At the foot of an upright worm shaft, this piece holds the lower bearing between two steel plates. It takes all the worm's thrust, in both directions.

Sizes in mm from the shaft's axis and the bearing's lower face; x across between the plates, y along them:

- Bearing: 10 × 26 × 8, put in from below. A 2 mm plate under it is held by two M4 screws at x ±19.
- A 14 mm spacer turns above the bearing.
- The plates' inner faces are 73 apart. M5 screws run right across from plate to plate at y ±14.5, 14 above the datum.
- Thrust: up to 1.05 kN, up or down.
- A gear 61 across turns nearby, its axis at y −41.7 and 43.5 above the datum.
- The piece is lifted in from below with the shaft already fitted.
- Quantity: two.

Thrust reverses with the direction of travel, so the bearing needs a shoulder above and the screwed plate below. A block of 6061, milled from below, gives the seat and its shoulder in one set-up: 26 mm bore, 8 deep, then a 21 mm hole that clears the spacer and leaves 2.5 mm of shoulder on the outer ring.

The block is 72.8 mm long, 0.1 short a side, so it slips in between the plates and the cross screws pull them onto it.

Those screws set the rest. Their 5.2 mm holes lie 3.4 mm above the bearing seat and 1.4 mm outside the 21 mm hole. They are drilled from both ends in a jig, because one drill would wander over 73 mm. A height of 19 mm and a width of 38 cover them and still clear the gear. The M4 holes go right through, with 11 mm of thread.

CAD program (OpenSCAD, mm):

```openscad
// Foot block.

$fn = 96;

GAP = 73;
INSIDE = GAP / 2;
REACH = INSIDE - 0.1;
FOOT_Z = 55;
FOOT_W = 38;
FOOT_H = 19;
RETAINER_X = 19;
FOOT_SCREW_Y = 14.5;
FOOT_SCREW_Z = 69;
FOOT_SCREW_D = 5.2;
FOOT_BEARING = [10, 26, 8];
FOOT_CLEAR = 21;
RETAINER_D = 4;
RETAINER_TAP = 11;
THREAD_PITCH = 0.7;  // M4
SIDES = [-1, 1];
eps = 0.01;

module bearing_seat() {
    seat = FOOT_BEARING[1] / 2;
    deep = FOOT_BEARING[2];
    rotate_extrude()
        polygon([
            [0, -eps],
            [seat + 0.4, -eps],
            [seat + 0.4, 0],
            [seat, 0.4],
            [seat, deep],
            [FOOT_CLEAR / 2, deep],
            [FOOT_CLEAR / 2, FOOT_H + eps],
            [0, FOOT_H + eps]
        ]);
}

module end_hole() {
    rotate([0, 90, 0])
        cylinder(h = 2 * (REACH + eps), d = FOOT_SCREW_D, center = true);
}

// Thread clearance from below, core diameter the rest of the way.
module retainer_hole() {
    translate([0, 0, -eps]) {
        cylinder(h = RETAINER_TAP + eps, d = RETAINER_D);
        cylinder(h = FOOT_H + 2 * eps, d = RETAINER_D - THREAD_PITCH);
    }
}

module foot() {
    difference() {
        translate([-REACH, -FOOT_W / 2, 0])
            cube([2 * REACH, FOOT_W, FOOT_H]);
        bearing_seat();
        for (s = SIDES) {
            translate([0, s * FOOT_SCREW_Y, FOOT_SCREW_Z - FOOT_Z])
                end_hole();
            translate([s * RETAINER_X, 0, 0])
                retainer_hole();
        }
    }
}

foot();
```
